- Leads up to 12 W from the transistors on a robot joint's circuit board to a metal plate.
- Datum: the joint's axis, z = 0 on the plate. The board's underside is at z = 30 mm.
- An insulating pad, 30 × 25 mm and 2.5 mm thick, lies against the board, centred at x = 0, y = −40 mm. It should be pressed to 2 mm.
- An encoder ring of 26 mm radius turns beside it about the axis.
- The plate is 4 mm thick, with M3 threads at (−10.5, −44.25) and (10.5, −35.75) mm.
- The temperature drop between pad and plate should stay below 5 K.
- The board is lifted off for service, and this part stays on the plate.
- 1,000 a year.

The pad and its 2 mm gap set the size: a block 30 × 25 mm and 28 mm high. Its near face lies at y = −27.5 mm, 1.5 mm clear of the encoder ring.

In 6061-T6 the drop in the block is 12 × 0.028 / (167 × 0.00069) = 2.9 K, counting only the metal left beside the screw holes. The dry joint under it, at about 0.0001 m²K/W for milled aluminium screwed down, adds 12 × 0.0001 / 0.00073 = 1.6 K. The 4.5 K in all is within 5 K, so copper is not needed.

Screws through the full height would be long, and their heads would press into the pad. Each hole is therefore counterbored 20 mm deep from the top, so that an M3 × 12 screw grips the last 8 mm and fills the plate's 4 mm thread.

The block is sawn from bar and milled. Both end faces must be flat, since one meets bare metal and the other sets the pad's squeeze.

The part in OpenSCAD (millimetres):

```openscad
// Large heat block. It leads the bridge's heat, 12 W at most, from the gap pad to the support plate.

$fn = 96;
eps = 0.01;

BRIDGE_PITCH = 8.5;
BLOCK = [30, 25];
BLOCK_GRIP = 8;
PAD_GAP = 2;
CLEAR = 3.4;
HEAD = 5.5;

shaft = 50;  // rotor shaft: journal
post = 30;

disc = shaft + 2;
bridge_y = -disc / 2 - 1.5 - BLOCK[1] / 2;
block_height = post - PAD_GAP;

module counterbored(sunk, depth) {
    translate([0, 0, -sunk])
        cylinder(d = HEAD + 0.5, h = sunk + eps);
    translate([0, 0, -depth - eps])
        cylinder(d = CLEAR, h = depth + eps);
}

difference() {
    translate([-BLOCK[0] / 2, bridge_y - BLOCK[1] / 2, 0])
        cube([BLOCK[0], BLOCK[1], block_height]);
    for (side = [-1, 1])
        translate([side * (BLOCK[0] / 2 - 4.5), bridge_y + side * BRIDGE_PITCH / 2, block_height])
            counterbored(block_height - BLOCK_GRIP, block_height);
}
```
